Suction of 3 kPa holds a cleaning robot on the window, and this wheel makes it at 24,000 rpm, anticlockwise seen from the motor. Its motor shaft is 3 mm thick with a flat 1.2 mm from the axis; a washer on the shaft's shoulder is the datum, and an M3 nut with a second washer clamps from the free end, 8.6 mm further on. The casing's fixed wall lies 1 mm behind the datum, with three screw heads 2.1 mm high on it, 12.5 mm from the axis, and its scroll comes as near as 32 mm to the axis. A separate front shroud, 61.8 mm across, closes the blades with a flat face 9.8 mm from the datum and must become one with them; a rim on it, 0.6 mm high and 59.8 mm across inside, centres it on the blades' ends. Air enters through its 20 mm eye. The air is damp and the motor warms the hub. Yearly need: 50,000.

Pressure comes from tip speed: 60 mm at 400 turns a second gives 75 m/s. Spinning stress is of the order of density times speed squared, 1,530 x 75² = 8.6 MPa, which glass-filled PBT carries easily. It also takes up little water, so the wheel keeps its shape and balance.

Nine blades curve backwards from the eye to the rim. They are 1.4 mm thick and 6.5 mm high on a 1.5 mm disc, with draft towards the shroud, so disc, blades and hub come out of one injection mould. On each blade's edge stands a ridge 0.5 mm wide and 0.3 mm high, which melts first when the shroud is welded on by ultrasound.

The hub fills the 8.6 mm between the washers. Its bore is 0.03 mm larger in radius than the shaft and has the same flat, so the flat carries the torque and the nut only clamps. But this play lets the wheel sit up to 0.03 mm off the axis, an unbalance of 0.03 x 2π x 400 = 75 mm/s, where fans are commonly held to 6.3. The wheel is therefore balanced while clamped on its own motor, not on a separate arbor, and balanced again if it is ever taken off. The casing's wall then covers the disc's back and the shroud its front, so the drill enters the disc's rim from the side, before the scroll is closed round it.

The part in build123d (millimetres):

```python
"""Impeller. The datum, the face of the washer on the shaft's shoulder, is at z = 21; the motor lies above it, the shroud and the nut below."""

import math
from build123d import *

DRAFT = 0.75
CUT = Mode.SUBTRACT
DIRECTOR_W, DIRECTOR_H, DIRECTOR_LEAN = 0.5, 0.3, 30  # energy director of an ultrasonic weld, drawn as moulded, in the face that it melts into
INLET_D = 24
IMPELLER_D = 60
BLADES = 9
BLADE_Z = 11.2
DISC_Z = 17.7
DISC_T = 1.5
HUB_Z = 12.4
HUB_TOP = 21
SPINDLE_D = 3
SPINDLE_FLAT = 1.2


def raised(plan, z):
    return plan.moved(Location((0, 0, z)))


def pad(plan, z0, z1, draft=DRAFT, mode=Mode.ADD):
    return extrude(raised(plan, z0), amount=abs(z1 - z0), dir=(0, 0, 1 if z1 > z0 else -1), taper=draft, mode=mode)


def pocket(plan, z0, z1, draft=DRAFT):
    pad(plan, z0, z1, draft, CUT)


def post(spots, z0, z1, d, draft=DRAFT, mode=Mode.ADD):
    height = abs(z1 - z0)
    radii = (d / 2, d / 2 - height * math.tan(math.radians(draft)))
    with Locations(*[(x, y, (z0 + z1) / 2) for x, y in spots]):
        if draft:
            Cone(*(radii if z1 > z0 else radii[::-1]), height, mode=mode)
        else:
            Cylinder(d / 2, height, mode=mode)


MIDDLE = [(0, 0)]


def blades(width):
    """Curved back, for a turn to the left."""
    at = lambda r, angle: (r * math.cos(math.radians(angle)), r * math.sin(math.radians(angle)))
    with BuildSketch() as plan:
        with PolarLocations(0, BLADES):
            SlotArc(Edge.make_three_point_arc(at(INLET_D / 2, 0), at(20, -36), at(IMPELLER_D / 2 - 0.9, -66)), width)
    return plan.sketch


# It is balanced after welding, clamped on its own motor, by drilling the disc's rim, which isn't drawn
with BuildSketch() as keyed:
    Circle(SPINDLE_D / 2 + 0.03)
    split(bisect_by=Plane.YZ.offset(SPINDLE_FLAT + 0.03), keep=Keep.BOTTOM)
with BuildPart() as impeller:
    post(MIDDLE, DISC_Z, DISC_Z + DISC_T, IMPELLER_D, 0)
    pad(blades(1.4), DISC_Z, BLADE_Z)
    pad(blades(DIRECTOR_W), BLADE_Z, BLADE_Z - DIRECTOR_H, DIRECTOR_LEAN)
    post(MIDDLE, DISC_Z, HUB_Z, 8.6, 8)
    post(MIDDLE, DISC_Z + DISC_T, HUB_TOP, 7, 0)
    pocket(keyed.sketch, HUB_Z, HUB_TOP, 0)

result = impeller.part
```
